- Holds the dead end of a 7.6 mm jacketed camera cable inside a winch drum.
- Datum: the drum's axis, on the inner face of an 8 mm aluminium flange. The cable lies on that face along y = 66 and runs straight for 50 mm, from x = −2 to x = 48.
- Neighbours: a 16 mm bar stands at x = 48.5, y = 84. Nuts reach out to 45.5 mm from the axis.
- The drum is already closed when the cable is drawn in, so the grip must be loose at first and then tightened from the flange's outer face, leaving nothing proud there.
- Five wraps always stay on the drum, so under 50 N reaches the anchor.
- Damp cable, no motion against the drum. Yearly need: 120.

Tightening from outside decides the shape: the threads must be in the anchor, and the flange takes countersunk screws. I saw a block 36 × 40 × 12 mm from aluminium flat bar, the same alloy as the flange, so damp causes no galvanic trouble between them.

A groove 8 mm wide and 6.5 mm deep runs along the 40 mm side. It is 1.1 mm shallower than the cable, so the block squeezes the jacket when pulled down. That is ample for 50 N spread over 40 mm.

Two M6 threads sit 22 mm apart, one each side of the groove, with 4 mm of metal between thread and groove. They go right through the 12 mm, which a 20 mm screw through the 8 mm flange just fills. Placed from x = −2 to 38, the block clears the bar by 2.5 mm.

CAD program (build123d, mm):

```python
"""Cable anchor. Its origin lies on the flange's inner face, at x = 18, y = 66 from the drum's axis. It is drawn a quarter turn round:
X here is the drum's y, and Y, along the groove, is the drum's -x."""

import math
from collections import namedtuple
from build123d import *

UP = (0, 0, 1)
SIDES = (-1, 1)
STANDING = (Align.CENTER, Align.CENTER, Align.MIN)
PITCH = {2: 0.4, 2.5: 0.45, 3: 0.5, 4: 0.7, 5: 0.8, 6: 1, 8: 1.25, 10: 1.5, 12: 1.75, 16: 1, 18: 1.5, 20: 1}
Drilled = namedtuple("Drilled", "at along d depth tapped blind sink", defaults=(False, False, 0))


def tan(angle):
    return math.tan(math.radians(angle))


WRAP = 8
ANCHOR_LENGTH = 36
ANCHOR_WIDE = 40
ANCHOR_THICK = 12
ANCHOR_PITCH = 22
ANCHOR_GROOVE = 6.5
ANCHOR_HOLES = [Drilled((s * ANCHOR_PITCH / 2, 0, 0), UP, 6, ANCHOR_THICK, True) for s in SIDES]


def facing(at, way, x=None):
    """A place whose Z points along way."""
    return Location(Plane(origin=at, z_dir=way, x_dir=x))


def half_section(*points):
    """The (radius, height) outline of a round piece."""
    with BuildSketch(Plane.XZ) as section:
        Polygon(*points, align=None)
    return section.sketch


def drill(holes):
    """Cuts the holes; a blind thread has three more pitches of core hole and the drill's point under it."""
    for hole in holes:
        r, end = hole.d / 2, hole.depth
        mouth = [(hole.sink / 2, 0), (r, hole.sink / 2 - r)] if hole.sink else [(r, 0)]
        floor = [(0, end)]
        if hole.blind:
            core, deep = r - PITCH[hole.d] / 2, end + 3 * PITCH[hole.d]
            floor = [(core, end), (core, deep), (0, deep + core / tan(59))]
        section = facing(hole.at, hole.along) * half_section((0, 0), *mouth, (r, end), *floor)
        revolve(section, Axis(hole.at, hole.along), mode=Mode.SUBTRACT)


with BuildPart() as part:
    Box(ANCHOR_LENGTH, ANCHOR_WIDE, ANCHOR_THICK, align=STANDING)
    Box(WRAP, ANCHOR_WIDE, ANCHOR_GROOVE, align=STANDING, mode=Mode.SUBTRACT)  # shallower than the cable, so that it squeezes
    drill(ANCHOR_HOLES)

result = part.part
```
